We need a cooling fan for the rear of a hoist motor, 5,000 a year. It turns with the shaft at 2,680 rpm, in either direction, and must draw air from vents behind it and send it forward over the finned frame, which is 108 to 120 mm in diameter. The air brings dust and some damp.

From the rear face of the motor's rear bearing, going back:
- The shaft is 12 mm thick, with a flat 5 mm off its axis, up to 9 mm. Beyond that it is an M8 thread. As the brake wears, the nut draws the shaft back through the hub by up to 1.5 mm, and by 0.5 mm more while the brake is being set.
- A 16 mm washer and a locknut bear at 11 mm. The fan's hub fills the space between washer and bearing, and is squeezed there with 480 N while the brake is set, which is nearly always.
- The bearing's inner ring is 18.4 mm across and turns with the shaft. The rest of the bearing stands still.
- The bearing's housing, 40 mm across, ends at 0 and stands still.
- The vented wall is at 26.9 mm. The cover leaves about 120 mm in diameter.

The nut sets the brake, so a socket for 13 mm across flats must reach it with the fan in place.

The motor reverses, so the nine blades are straight and radial and move the same air both ways. They are 106 mm across and 16 mm deep. The disc on their motor side is only 84 mm wide: over the last 11 mm the air can pass forward to the frame's fins.

The hub is also a spacer in the brake's setting, 11 mm long. The washer bears on about 92 mm², so the plastic carries 480 / 92 = 5.2 N/mm² nearly all the time. Nylon with 30% glass creeps far less under that than plain nylon. A 2 mm nose on the hub reaches the bearing's inner ring and keeps the disc off the standing housing.

A flat in the bore drives the fan, so no key or screw is needed.

Round the nut the blades are cut back to at least 21 mm in diameter, which lets a socket in. The part is injection-moulded, parted at the disc's motor side. Blades, hub and bore all have draft, and the blades thicken from 1.4 mm at their free edge to about 2 mm at the disc.

CAD program (FreeCAD, mm):

```python
"""Fan. The flat in its bore drives it; its hub stands between the brake's nut and the bearing's inner ring.
The disc's motor side is at z = 0 and z runs back, so the bearing's rear face is at z = -2."""

import math
import FreeCAD as App
import Part
from FreeCAD import Vector

DRAFT = 2
MOULD_ROOT = 0.6  # plastic mouldings: radius at the roots of bosses and blades
BEARINGS = {"6005": (25, 47, 12), "6003": (17, 35, 10), "6201": (12, 32, 10), "6002": (15, 32, 9), "6000": (10, 26, 8), "609": (9, 24, 7), "608": (8, 22, 7), "626": (6, 19, 6)}
SLIP_FIT = 0.03
REAR_BEARING_X = -155
SHIELD_BACK = REAR_BEARING_X - BEARINGS["6201"][2]
FAN_X, FAN_L, FAN_D, FAN_FLAT, FAN_BLADES, FAN_DISC, FAN_HUB, FAN_HUB_L = SHIELD_BACK - 2, 16, 106, 5, 9, 2, 17, 9


def slope(degrees):
    return math.tan(math.radians(degrees))


def post(d, root, tip, draft):
    """Bosses, cores or holes along z, d across at the tip and wider at the root by their draft."""
    wide = d + 2 * abs(tip - root) * slope(draft)
    low, high = (wide, d) if root < tip else (d, wide)
    return Part.makeCone(low / 2, high / 2, abs(tip - root), Vector(0, 0, min(root, tip)))


def rib(start, end, thick, root, tip, draft=DRAFT):
    """A drafted rib between two places on the x axis, standing along z."""
    wide = thick + 2 * abs(tip - root) * slope(draft)
    corners = [(-wide / 2, root), (wide / 2, root), (thick / 2, tip), (-thick / 2, tip), (-wide / 2, root)]
    section = Part.Face(Part.makePolygon([Vector(start, y, z) for y, z in corners]))
    return section.extrude(Vector(end - start, 0, 0))


bore, nose, lean = BEARINGS["6201"][0], FAN_X - SHIELD_BACK, FAN_HUB_L * slope(0.6)

# The seat on the shaft, with its flat, narrows upwards
narrowing = FAN_HUB_L * slope(0.55)
flat = -FAN_FLAT - SLIP_FIT - lean
seat = Part.makeCone(bore / 2 + lean, bore / 2 + lean - narrowing, FAN_HUB_L)
side = Part.Face(Part.makePolygon([
    Vector(flat, -bore, 0),
    Vector(bore, -bore, 0),
    Vector(bore, -bore, FAN_HUB_L),
    Vector(flat + narrowing, -bore, FAN_HUB_L),
    Vector(flat, -bore, 0),
]))
seat = seat.common(side.extrude(Vector(0, 2 * bore, 0)))

# Blades and hub
blade = rib(8, FAN_D / 2 + 1, 1.4, 0, FAN_L, 1)
blades = [blade.rotated(Vector(0, 0, 0), Vector(0, 0, 1), 360 / FAN_BLADES * k) for k in range(FAN_BLADES)]
fan = post(FAN_HUB, 0, FAN_L + 2, 1).multiFuse(blades).removeSplitter()

# Edges where the blades meet the hub, up their sides and across their tops
joints = [
    e for e in fan.Edges
    if 1 < e.CenterOfMass.z < FAN_L + 0.5 and math.hypot(e.CenterOfMass.x, e.CenterOfMass.y) < FAN_HUB / 2 + 0.5
]
fan = fan.makeFillet(0.8, joints)

fan = fan.fuse(post(FAN_D - 22, 0, FAN_DISC, 2)).removeSplitter()
fan = fan.common(post(FAN_D - 0.5, 0, FAN_L + 2, 0.8)).removeSplitter()

# Roots of the blades on the disc
roots = [e for e in fan.Edges if isinstance(e.Curve, Part.Line) and abs(e.CenterOfMass.z - FAN_DISC) < 0.001]
fan = fan.makeFillet(MOULD_ROOT, roots)

fan = fan.cut(post(FAN_HUB + 4, FAN_L + 2, FAN_HUB_L, 5))  # room for a socket on the nut
fan = fan.fuse(post(FAN_HUB, 0, nose, DRAFT)).removeSplitter()
fan = fan.cut(seat)
fan = fan.cut(post(bore + 2 * lean, nose, 0, DRAFT))

result = fan.removeSplitter()
Part.show(result)
```
